- Drives the take-up reel of a taping machine from a gearmotor, at 60 rpm.
- Mating gear: phenolic laminate, module 1, 20°, 44 teeth, 8 mm wide, at 36 mm centre distance. It must turn at 28/44 of the motor's speed.
- Datum: the motor's mounting face. The shaft is 8 mm, 20 mm long, with a flat 1 mm deep over its last 15 mm. The mating gear's middle lies at 15 mm.
- The motor's pilot stands out 2.5 mm. Up to 6 mm from the datum the shaft runs in a 22 mm bore, and beyond that in a 34 mm wide room.
- Friction felts 40 mm across lie against both faces of the mating gear, so the mesh must run without grease.
- A clutch limits the reel shaft to 0.5 N m.
- 150 a year. Motor and pinion are taken out of the case together, with the 6 mm thick lid that has the 22 mm bore.

The ratio and the 36 mm centre distance give 28 teeth of module 1, 30 mm over the tips. The tips pass the felts by 36 - 15 - 20 = 1 mm.

The wheel is laminate, so I make the pinion of C45 with a nickel coat. Steel on laminate runs dry, which the felts need. The blank is turned and the teeth are hobbed. The clutch limits the tooth force to 0.5 / 0.022 = 23 N, about 23 / (8 x 0.35) = 8 MPa at the root, so the steel needs no hardening.

The teeth are 9 mm wide against the wheel's 8, so small errors in position don't narrow the contact.

An 18 mm hub, 7.5 mm long, stands on the motor side and carries an M4 set screw for the shaft's flat. There the screw cuts no teeth, and its wall is 5 mm thick. The hub enters the 22 mm bore and stops 0.5 mm short of the pilot. The screw stays clear of that bore, within a key's reach.

CAD program (build123d, mm):

```python
"""Pinion. z = 0 is its toothed end, 19.5 from the motor's mounting face, and z runs toward the motor."""

import math
from build123d import *

UP = (0, 0, 1)
BACK = (0, 1, 0)
RIGHT = (1, 0, 0)
CUT = Mode.SUBTRACT
LEAD_IN = 0.5
MODULE = 1
PRESSURE_ANGLE = 20
BACKLASH = 0.08
ROOT_R = 0.35
PINION_TEETH = 28
GEAR_MOTOR_SHAFT = 8
PINION_W = 9
PINION_HUB = 18
PINION_L = 16.5
PINION_SET = 11.5


def at(point, way=UP, spin=0):
    """A place whose z points along way; where way is level, its y points up."""
    across = RIGHT if abs(way[2]) > 0.999 else Vector(UP).cross(Vector(way))
    return Location(Plane(point, across, way)) * Rot(0, 0, spin)


def bosses(d, points, way, length, mode=Mode.ADD):
    with Locations(*[at(p, way) for p in points]):
        Cylinder(d / 2, length, align=(Align.CENTER, Align.CENTER, Align.MIN), mode=mode)


def holes(d, points, way, depth):
    """Drilled, reamed or, at a thread's major diameter, tapped holes."""
    bosses(d, points, way, depth, CUT)


def turned(start, *steps, bore=0, edge=0, lead=0):
    """A stepped round body along z from start; each step is (diameter, z of its end). edge chamfers both ends, lead both mouths of the bore."""
    outline, z = [(bore / 2 + lead, start)], start
    for d, end in steps:
        outline += [(d / 2, z), (d / 2, end)]
        z = end
    if edge:
        first, last = steps[0][0] / 2, steps[-1][0] / 2
        outline[1:2] = [(first - edge, start), (first, start + edge)]
        outline[-1:] = [(last, z - edge), (last - edge, z)]
    with BuildSketch(Plane.XZ, mode=Mode.PRIVATE) as section:
        Polygon(*outline, (bore / 2 + lead, z), *([(bore / 2, z - lead), (bore / 2, start + lead)] if lead else []), align=None)
    revolve(section.sketch, Axis.Z)


def gear_teeth(teeth, width):
    """Cuts the involute gaps of a spur gear that stands on z = 0, with a tooth on +x."""
    pitch_r, pressure = MODULE * teeth / 2, math.radians(PRESSURE_ANGLE)
    base_r, root_r, end_r = pitch_r * math.cos(pressure), pitch_r - 1.25 * MODULE, pitch_r + 1.25 * MODULE

    def flank(r):
        roll = math.acos(min(base_r / r, 1))
        half = (math.pi * MODULE / 2 + BACKLASH) / (2 * pitch_r) + math.tan(roll) - roll - math.tan(pressure) + pressure
        return r * math.cos(half), r * math.sin(half)

    upper = [flank(root_r + (end_r - root_r) * k / 6) for k in range(7)]
    lower = [(x, -y) for x, y in upper]
    with BuildSketch(mode=Mode.PRIVATE) as gap:
        with BuildLine():
            Spline(*upper)
            Line(upper[-1], lower[-1])
            Spline(*lower)
            Line(lower[0], upper[0])
        make_face()
        fillet(gap.vertices().group_by(Axis.X)[0], ROOT_R)
    with BuildSketch(mode=Mode.PRIVATE) as gaps, PolarLocations(0, teeth, 180 / teeth):
        add(gap.sketch)
    extrude(gaps.sketch, width, dir=UP, mode=CUT)


with BuildPart() as pinion:
    turned(0, (MODULE * (PINION_TEETH + 2), PINION_W), (PINION_HUB, PINION_L), bore=GEAR_MOTOR_SHAFT, edge=0.3, lead=LEAD_IN)
    gear_teeth(PINION_TEETH, PINION_W)
    holes(4, [(0, 0, PINION_SET)], BACK, PINION_HUB)

result = pinion.part
```
